Tools bolt to a robot's last axis on this piece, so its front must follow ISO 9409-1-80-6-M8: 100 mm spigot, 50 mm recess, six M8 threads on an 80 mm circle and an 8 mm pin hole on that circle. The front lies 13 mm from the face of the reducer's carrier, which is 90 mm across. The carrier has eight M6 threads on a 74 mm circle, in pairs 20° apart at 60, 120, 240 and 300° from the pin hole, and takes a 6 mm pin at 180°. Round the carrier a fixed housing, 104 mm wide, starts 5 mm behind that face. A 6 mm gauge pin must pass at 58 mm radius, in line with the 8 mm hole, to mark zero. The joint gives 430 N m at the peak and meets coolant mist. 1,500 a year.

Thirteen millimetres have to hold two sets of screws. I turn the flange from C45, because M8 tool threads that are used again and again would wear in aluminium.

The carrier screws are sunk 7 mm, which leaves 6 mm under their heads and keeps the front clear. Eight M6 at about 15 kN carry 8 × 15,200 × 0.12 × 0.037 = 540 N m by friction, against 430. Between their counterbores and the M8 threads about 4 mm of steel remains.

At the back a 90 mm recess, 3 mm deep, centres the flange on the carrier. Its rim grows into a 128 mm collar, which shields the gap round the carrier and ends 2 mm from the fixed housing. The collar also reaches far enough out for the 6 mm gauge hole at 58 mm radius. The front is turned to 99.96 mm, with the 50 mm recess 7 mm deep.

CAD program (FreeCAD, mm):

```python
"""Tool flange."""

import math
import FreeCAD as App
import Part
from FreeCAD import Vector

FLANGE_REACH = 175
EDGE = 0.5  # chamfers of turned edges
PLAY = 0.04
CLEAR = {6: 6.6}
COUNTERBORE = {6: 11}
DRILL_POINT = 140  # of carbide drills
UP, DOWN = Vector(0, 0, 1), Vector(0, 0, -1)


def polar(r, angle):
    return r * math.cos(math.radians(angle)), r * math.sin(math.radians(angle))


def ring(d, count, start=0):
    return tuple(polar(d / 2, start + 360 * k / count) for k in range(count))


def pairs(d, apart):
    """Two pairs of holes above the middle and two below."""
    return tuple(polar(d / 2, a + side * apart / 2) for a in (60, 120, 240, 300) for side in (-1, 1))


ZERO_D = 6

# the reducer that carries the flange
GEAR_FLANGE, GEAR_CARRIER = 128, 90
CARRIER_SPOTS, CARRIER_SCREW = pairs(74, 20), 6
GEAR_DOWEL, CASE_DOWEL, CARRIER_DOWEL = 6, (58, 0), (-37, 0)

TWIST_FACE_Y = 162
FLANGE_T, FLANGE_SPOTS, FLANGE_BORE, FLANGE_DOWEL = FLANGE_REACH - TWIST_FACE_Y, ring(80, 6, 30), 50, (40, 0)
COLLAR_Z = 2


def drill_tip(d, point=DRILL_POINT):
    return d / 2 / math.tan(math.radians(point / 2))


def rod(d, z0, z1, spot):
    return Part.makeCylinder(d / 2, z1 - z0, Vector(*spot, z0))


def blind_hole(d, depth, at, way):
    """A drilled hole with its conical end, from 1 mm before the face."""
    hole = Part.makeCylinder(d / 2, depth + 1, at - way, way)
    return hole.fuse(Part.makeCone(d / 2, 0, drill_tip(d), at + way * depth, way))


# corners (diameter, z) with z rising
inside = [
    (GEAR_CARRIER + 2 * EDGE, -3), (GEAR_CARRIER, -3 + EDGE), (GEAR_CARRIER, 0),
    (30 + 2 * EDGE, 0), (30, EDGE), (30, FLANGE_T - 7 - EDGE), (30 + 2 * EDGE, FLANGE_T - 7),
    (FLANGE_BORE, FLANGE_T - 7), (FLANGE_BORE, FLANGE_T - EDGE), (FLANGE_BORE + 2 * EDGE, FLANGE_T),
]
outside = [
    (GEAR_FLANGE - 2 * EDGE, -3), (GEAR_FLANGE, -3 + EDGE),
    (GEAR_FLANGE, COLLAR_Z - EDGE), (GEAR_FLANGE - 2 * EDGE, COLLAR_Z),
    (100 - PLAY, COLLAR_Z), (100 - PLAY, FLANGE_T - EDGE), (100 - PLAY - 2 * EDGE, FLANGE_T),
]
points = [Vector(d / 2, 0, z) for d, z in inside + outside[::-1]]
profile = Part.Face(Part.makePolygon(points + points[:1]))
flange = profile.revolve(Vector(0, 0, 0), UP, 360)

holes = []
# carrier screws
for spot in CARRIER_SPOTS:
    holes.append(rod(CLEAR[CARRIER_SCREW], -1.5, FLANGE_T + 1, spot))
    holes.append(rod(COUNTERBORE[CARRIER_SCREW], 6, FLANGE_T + 1, spot))
# tool screws
holes += [rod(8, -3, FLANGE_T + 1, spot) for spot in FLANGE_SPOTS]
# dowel hole
holes.append(blind_hole(8, 9, Vector(*FLANGE_DOWEL, FLANGE_T), DOWN))
# The dowel hole of the link that is screwed to the carrier
holes.append(blind_hole(GEAR_DOWEL, GEAR_DOWEL + 1.5, Vector(*CARRIER_DOWEL, 0), UP))
# At the axis's zero a pin gauge passes through this hole
holes.append(rod(ZERO_D, COLLAR_Z - 7, COLLAR_Z + 1, CASE_DOWEL))

result = flange.cut(Part.makeCompound(holes[:0]) if not holes else holes[0].multiFuse(holes[1:])).removeSplitter()
Part.show(result)
```
